- Holds a folding wire ring to the middle of a pot lid, and is the ring's hinge.
- Datum: centre of the lid's flat upper floor, which is clear to 37 mm radius. The lid is 0.76 mm sheet of stainless steel 304.
- Ring: 2 mm hard wire, its axis level and 1.15 mm above the floor. Its two ends meet at the centre with a 1 mm gap and must be covered.
- The ring's straight part is 26.5 mm long in all; at each end it bends away into legs whose inner faces are 15.2 mm from the centre.
- The ring turns through 172°, from lying on one side to lying on the other. Its ends are slightly cocked and need something to rub on, so that it stays upright.
- Load: the lid's weight, 0.6 N, through the ring.
- Heat, steam and washing; nothing may work loose.
- 50,000 a year.

A saddle over the wire does everything at once: it covers the ends, forms the bearing and leaves a foot on each side to fix down. Its channel has room for a 2.3 mm round, so the wire has 0.3 mm of play and its cocked ends rub on both sides.

I make it 26.5 mm long, the full straight of the ring, so the ring's own bends keep it from sliding sideways. Over both feet it is 22 mm. Each foot has about 8.5 mm of flat, ample for two spot welds, which leave no screw or rivet to loosen. The top is only 2.9 mm above the floor.

The material is 304 strip, 0.61 mm thick, and the load is tiny. It is blanked and then formed in one stroke, so the channel's flanks open by 15° to come off the punch. The outer corners are rounded to 1.5 mm for fingers and cloths.

CAD program (FreeCAD, mm):

```python
"""Pull clip."""

import math

import FreeCAD as App
import Part
from FreeCAD import Vector

SHEET = 0.61  # 24 gauge
WIRE_PLAY = 0.3  # on the diameter, of the ring's wire in the channel
FLANK = 15
CLIP_L = 26.5
RING_WIRE = 2
CLIP_W, CLIP_CORNER = 22, 1.5  # over both feet
RING_LIFT = (RING_WIRE + WIRE_PLAY) / 2


def polar(y, z, r, angle):
    """The point at r and angle from (y, z)."""
    a = math.radians(angle)
    return y + r * math.cos(a), z + r * math.sin(a)


def clip_section(lift=0):
    """What lies under the clip (the lid's floor and the channel), grown by lift."""
    r = (RING_WIRE + WIRE_PLAY) / 2
    bend = 2 * SHEET
    a = math.radians(FLANK)
    # centre of the bend between the floor and the channel's flank
    bend_y = (r + bend - (bend - RING_LIFT) * math.sin(a)) / math.cos(a)

    crown_y, crown_z = polar(0, RING_LIFT, r + lift, FLANK)
    flank_y, flank_z = polar(bend_y, bend, bend - lift, 180 + FLANK)
    mid_y, mid_z = polar(bend_y, bend, bend - lift, 225 + FLANK / 2)

    x = -CLIP_L
    floor_left = Vector(x, -bend_y, lift)
    flank_left = Vector(x, -flank_y, flank_z)
    crown_left = Vector(x, -crown_y, crown_z)
    crown_right = Vector(x, crown_y, crown_z)
    flank_right = Vector(x, flank_y, flank_z)
    floor_right = Vector(x, bend_y, lift)

    base = Part.makePolygon([
        floor_right,
        Vector(x, CLIP_W, lift),
        Vector(x, CLIP_W, -CLIP_W),
        Vector(x, -CLIP_W, -CLIP_W),
        Vector(x, -CLIP_W, lift),
        floor_left,
    ])
    channel = [
        Part.Arc(floor_left, Vector(x, -mid_y, mid_z), flank_left).toShape(),
        Part.LineSegment(flank_left, crown_left).toShape(),
        Part.Arc(crown_left, Vector(x, 0, RING_LIFT + r + lift), crown_right).toShape(),
        Part.LineSegment(crown_right, flank_right).toShape(),
        Part.Arc(flank_right, Vector(x, mid_y, mid_z), floor_right).toShape(),
    ]
    wire = Part.Wire(base.Edges + channel)
    return Part.Face(wire).extrude(Vector(2 * CLIP_L, 0, 0))


outline = Part.makeBox(CLIP_L, CLIP_W, CLIP_W, Vector(-CLIP_L / 2, -CLIP_W / 2, 0))
corners = [e for e in outline.Edges if abs(e.tangentAt(e.FirstParameter).z) > 0.9]
outline = outline.makeFillet(CLIP_CORNER, corners)

clip = clip_section(SHEET).cut(clip_section()).common(outline)

result = clip
Part.show(result)
```
